- It filters the cooling air of a store robot: up to 64 m³/h, with dust and lint.
- It fills a flat gap 25 high between two plates, all the way round. Two equal layers lie on each other, so 600 a year.
- Datum: the robot's centre, x to its left, y to its rear.
- To stay inside the band: the tower's foot, out to x 180 and y ±118, and screw heads 9.5 across at x 188, y −49 and −91.
- To stay outside it: the same heads at x −188, and a row of heads along y 209.
- The plates end at about x ±221, y −251 and y 245; the upper one runs on to x 236 beside the tower. From outside the gap should look dark and empty.
- Staff pull the band out through the gap and wash it, with both plates in place.

Open-cell foam can be washed, squeezes through the gap and seals by its own spring. I cut it by laser from sheet, since the outline isn't a simple ring.

Each layer is 15 thick. Two make 30 in a gap of 25, so they press on both plates and air can't slip past above or below. The strip is 12 wide. With a run of about 1.5 m and 25 of height, 64 m³/h passes at about 0.5 m/s.

On the right the outline lies at x −180, just inside the screw heads. At the rear it ends at 204, where the heads begin. On the left it steps out to x 218, with its inner edge at 206, and so clears the tower's foot and the heads at 188. Everywhere but beside the tower it lies about 41 back from the plates' edges, in shadow.

A 1 mm slit at the rear lets the band open into a strip and come out.

The model, in OpenSCAD:

```openscad
// Filter band. Open foam round the tower's foot. Its ends butt at the rear, so it pulls out through the gap to be washed.

$fn = 96;

FRONT = -1;
REAR = 1;
WALL = 3;  // thickness of the tower's cover
SEAM = 1;  // width of the slit at the rear
FAR = 2000;  // reach of a through cut
HALF_WIDTH = 226;
SIDE_DRAFT = 1.5;  // degrees: the robot's sides draw in towards front and rear
function END_REACH(end) = end == FRONT ? 256 : 250;
END_BOW = 8;
BOW_STEPS = 64;
function CORNER(end) = end == FRONT ? 35 : 55;
TOWER_HALF = 140;
FILTER_INSET = 46;
FILTER_W = 12;
FILTER_X = 218;
FILTER_LAYER = 15;

// The front or rear end of the plan: drafted sides, round corners and a bowed end.
// The sides run on, ever wider, far past the other end.
module end_plan(end, inset = 0) {
    reach = END_REACH(end) - inset;
    half = HALF_WIDTH - inset;
    x = half - (reach - END_BOW) * tan(SIDE_DRAFT);
    far_x = half + FAR * tan(SIDE_DRAFT);
    bow_r = (x * x + END_BOW * END_BOW) / (2 * END_BOW);
    bow_angle = asin(x / bow_r);
    r = CORNER(end) - min(inset, 25);

    offset(r = r) offset(delta = -r)
        polygon(concat(
            [[-far_x, -end * FAR], [far_x, -end * FAR]],
            [for (i = [0 : BOW_STEPS])
                let (a = bow_angle * (1 - 2 * i / BOW_STEPS))
                [bow_r * sin(a), end * (reach - bow_r + bow_r * cos(a))]]
        ));
}

module whole_plan(inset) {
    intersection() {
        end_plan(FRONT, inset);
        end_plan(REAR, inset);
    }
}

module rounded_rectangle(size, r) {
    offset(r = r)
        translate([r, r - size.y / 2])
            square([size.x - 2 * r, size.y - 2 * r]);
}

module filter_plan(inset) {
    whole_plan(FILTER_INSET + inset);
    rounded_rectangle([FILTER_X - inset, 2 * (TOWER_HALF - WALL - inset)], FILTER_W + 4 - inset);
}

linear_extrude(FILTER_LAYER)
    difference() {
        filter_plan(0);
        filter_plan(FILTER_W);
        translate([-SEAM / 2, 0]) square([SEAM, FAR]);
    }
```
